- Removable lid on top of a vacuum chamber where wafers are degassed. It carries a wafer lift and the feedthrough of a heater.
- Seals on a chamber flange to ISO 3669, 254 mm across: 24 tapped M8 holes on a 231.8 mm circle, the first 7.5° from the x axis; a knife edge 216.9 mm across, its tip 0.65 mm below the face, in a 222.2 mm recess. A 2 mm copper ring lies between, and the faces meet when tight.
- Two upright port tubes, 38.1 mm outside, stand in it and are welded from below. The lift's is in the centre; the heater's is 78 mm out, 140° clockwise from x, seen from above.
- Air presses with 0.101 MPa; inside is 1e-10 mbar.
- Baked at 150 °C, with a shielded heater below.
- Four a year.

The lid must close the chamber and carry two port tubes, so it is a knife-edge disc that matches the chamber's flange, with two holes. It is turned and bored from 304L, which welds to the port tubes and is hard enough to bite copper. Bolt holes are drilled on the mill, and the lid is electropolished after welding.

Both holes are 38.1 mm, to take the tubes. The outer one reaches 78 + 19 = 97 mm from the centre, which leaves 11 mm of metal inside the knife, so its weld stays off the sealing edge.

The disc is 24.5 mm thick, and 23.3 mm behind the recessed floor. Air would bend a solid disc with 1.24 × 0.101 × (108 / 23.3)² = 2.7 MPa. A hole in the middle about doubles that, to 5 MPa, so no ribs are needed.

CAD program (build123d, mm):

```python
"""Prep lid."""

from collections import namedtuple
from functools import cache
from math import cos, radians, sin, tan
from build123d import *

Flange = namedtuple("Flange", "od t n m pcd recess knife tube wall gasket")
CF = {16: Flange(34, 7.5, 6, 4, 27, 21.4, 18.3, 19.05, 1.5, 16),
      25: Flange(54, 12, 4, 6, 41.3, 33, 27.7, 25.4, 1.5, 25),
      40: Flange(70, 12.7, 6, 6, 58.7, 48.3, 41.9, 38.1, 1.5, 37),
      63: Flange(114, 17.5, 8, 8, 92.2, 82.5, 77.2, 69.85, 3, 63.7),
      100: Flange(152, 20, 16, 8, 130.3, 120.6, 115.3, 101.6, 1.9, 101.8),
      160: Flange(203, 22, 20, 8, 181, 171.4, 166.1, 152.4, 3, 152.6),
      200: Flange(254, 24.5, 24, 8, 231.8, 222.2, 216.9, 203.2, 3, 203.4),
      250: Flange(305, 26, 32, 8, 284, 273.1, 267.5, 254, 3, 254),
      300: Flange(356, 28.5, 30, 10, 325.4, 313.5, 307.3, 304.8, 3, 302)}
KNIFE_DEPTH = 0.65
KNIFE_FLOOR = 1.2
KNIFE_ANGLE = 20
CLEAR = {3: 3.4, 4: 4.4, 5: 5.5, 6: 6.7, 8: 8.4, 10: 11, 12: 13.5}
DEGAS_R = 78
DEGAS_AZIMUTH = -140
SS = "stainless steel 304L"
BRIGHT = "stainless steel"
HERE = Pos(0, 0, 0)
FLIP = Rot(180, 0, 0)
CUT = Mode.SUBTRACT


def up(z):
    return Pos(0, 0, z)


def turn(angle):
    return Rot(0, 0, angle)


def polar(azimuth, r, z=0):
    return Pos(r * cos(radians(azimuth)), r * sin(radians(azimuth)), z)


def circle_of(n, pcd, at=HERE, start=None):
    """Places on a bolt circle; they straddle the x axis unless a start is given."""
    return [at * turn((180 / n if start is None else start) + k * 360 / n) * Pos(pcd / 2, 0, 0) for k in range(n)]


def rod(d, z0, z1, *at, mode=Mode.ADD):
    with Locations(*[a * up((z0 + z1) / 2) for a in at or [HERE]]):
        Cylinder(d / 2, abs(z1 - z0), mode=mode)


def hole(d, z0, z1, *at):
    rod(d, z0, z1, *at, mode=CUT)


def outline_of(points, plane=Plane.XY):
    """A closed outline; a third number rounds that corner."""
    with BuildSketch(plane) as outline:
        with BuildLine():
            Polyline(*[p[:2] for p in points], close=True)
        make_face()
        for x, y, r in (p for p in points if len(p) == 3):
            fillet(outline.vertices().sort_by_distance((x, y, 0))[0], r)
    return outline.sketch


def turned(profile, *at, mode=Mode.ADD):
    """Revolves a closed (radius, z) profile."""
    with BuildPart() as body:
        revolve(outline_of(profile, Plane.XZ), Axis.Z)
    with Locations(*(at or [HERE])):
        add(body.part, mode=mode)


def knife_edge(size):
    """The seal's section from the floor over the knife to the wall of the recess."""
    f = CF[size]
    r = f.recess / 2
    return [(f.knife / 2 - 0.2, -KNIFE_FLOOR), (f.knife / 2, -KNIFE_DEPTH), (r, -KNIFE_DEPTH - (r - f.knife / 2) * tan(radians(KNIFE_ANGLE)), 0.4)]


def cf_disc(size, bore=0, at=HERE, t=None):
    """A knife-edge flange with its face on z = 0 and its body below."""
    f, edge = CF[size], 0.6
    t = t or f.t
    turned([(bore / 2, -KNIFE_FLOOR), *knife_edge(size), (f.recess / 2, 0), (f.od / 2 - edge, 0), (f.od / 2, -edge), (f.od / 2, -t), (bore / 2, -t)], at)


def cf_flange(size, bore=0, at=HERE, tapped=False):
    f = CF[size]
    cf_disc(size, bore, at)
    hole(f.m if tapped else CLEAR[f.m], -f.t, 0, *circle_of(f.n, f.pcd, at))


PIECES = {}


def listed(**entry):
    """Enters make_<piece> in the parts list under its own name."""
    def enter(function):
        folder = function.__name__.removeprefix("make_")
        words = " ".join(w.upper() if w in ("a", "b") or w[:2] == "cf" else w.capitalize() if w[1:2].isdigit() else w for w in folder.split("_"))
        make = cache(function)
        make.title = words[0].upper() + words[1:]
        PIECES[make.title] = entry if "bought" in entry else {"folder": folder, **entry}
        return make
    return enter


def made(material=SS, finish=BRIGHT, **more):
    return listed(material=material, finish=finish, **more)


@made()
def make_prep_lid():
    with BuildPart() as p:
        cf_flange(200, at=FLIP)
        hole(CF[40].tube, 0, CF[200].t, HERE, polar(DEGAS_AZIMUTH, DEGAS_R))
    return p.part


result = make_prep_lid()
```
